The fan of a robot cleaner sits in its removable bin and gets its current, 0.45 A at 14.8 V, through two of these contacts on the bin's plastic cover.

The cover is 2.5 mm thick. For each contact it has two slots, 4.2 mm wide and 1.2 mm long, whose outer ends are 14.2 mm apart along the bin's direction of travel. Taking the midpoint between the slots as datum, a 6 mm wide bronze spring presses on the top within 1 mm of it. The spring slides on and off lengthwise whenever the bin is emptied. The neighbouring contact is 14 mm away, centre to centre, across the travel. A lead is soldered on under the cover.

Dusty and sometimes damp. We use 120,000 a year.

The contact needs a smooth top to slide on, a firm hold in thin plastic and a place for solder. A stamped staple does all three without a screw.

I use phosphor bronze, 0.3 mm thick. It conducts well enough, takes solder, doesn't rust, and matches the spring that rubs on it. The top is 7 mm wide, so the 6 mm spring stays on it, and 7 mm remains to the next contact. Its wide part is 11.6 mm long with rounded corners.

A leg 4 mm wide goes down through each slot. Under the cover the legs are folded inward, and about 3 mm of each lies flat there. That clamps the cover and offers a soldering tab. The inside bend radius is 0.6 mm, twice the thickness, to keep the folds from cracking. At this volume a die that blanks and bends pays for itself.

CAD program (FreeCAD, mm):

```python
"""Bin contact, drawn upside down about the midpoint between the slots: the face that the spring rubs lies on z = 0, the legs point to +z, and the bin travels along y."""

from math import pi
import FreeCAD as App
import Part
from FreeCAD import Vector

BIN_COVER_T = 2.5
CONTACT_T = 0.3

X = Vector(1, 0, 0)
Z = Vector(0, 0, 1)


def brick(x0, x1, y0, y1, z0, z1, r=0, axis=Z):
    """A box between the given limits, its edges along the axis rounded by r."""
    box = Part.makeBox(x1 - x0, y1 - y0, z1 - z0, Vector(x0, y0, z0))
    if not r:
        return box
    return box.makeFillet(r, [e for e in box.Edges if abs(e.tangentAt(e.FirstParameter).dot(axis)) > 0.99])


def clinched(length, width, thickness, leg, leg_width, wall):
    """The staple as it is set: its legs pass through the wall and are folded inward on its far face."""
    bend, half, top = 2 * thickness, length / 2, 2 * thickness + wall
    tab = leg - (wall - thickness) - pi / 2 * (bend + thickness / 2)
    outside = brick(-leg_width / 2, leg_width / 2, -half, half, 0, top, bend + thickness, X)
    inside = brick(-leg_width, leg_width, thickness - half, half - thickness, thickness, top - thickness, bend, X)
    gap = brick(-leg_width, leg_width, bend + thickness + tab - half, half - bend - thickness - tab, wall, top + 1)
    flat = half - bend - thickness
    plate = brick(-width / 2, width / 2, -flat + 0.3, flat - 0.3, 0, thickness, 1.5)
    return outside.cut(inside).cut(gap).fuse(plate).removeSplitter()


BIN_CONTACT = (14, 7, CONTACT_T, 6.5, 4)  # length, width, thickness, leg, leg's width

contact = clinched(*BIN_CONTACT, BIN_COVER_T)

result = contact
Part.show(result)
```
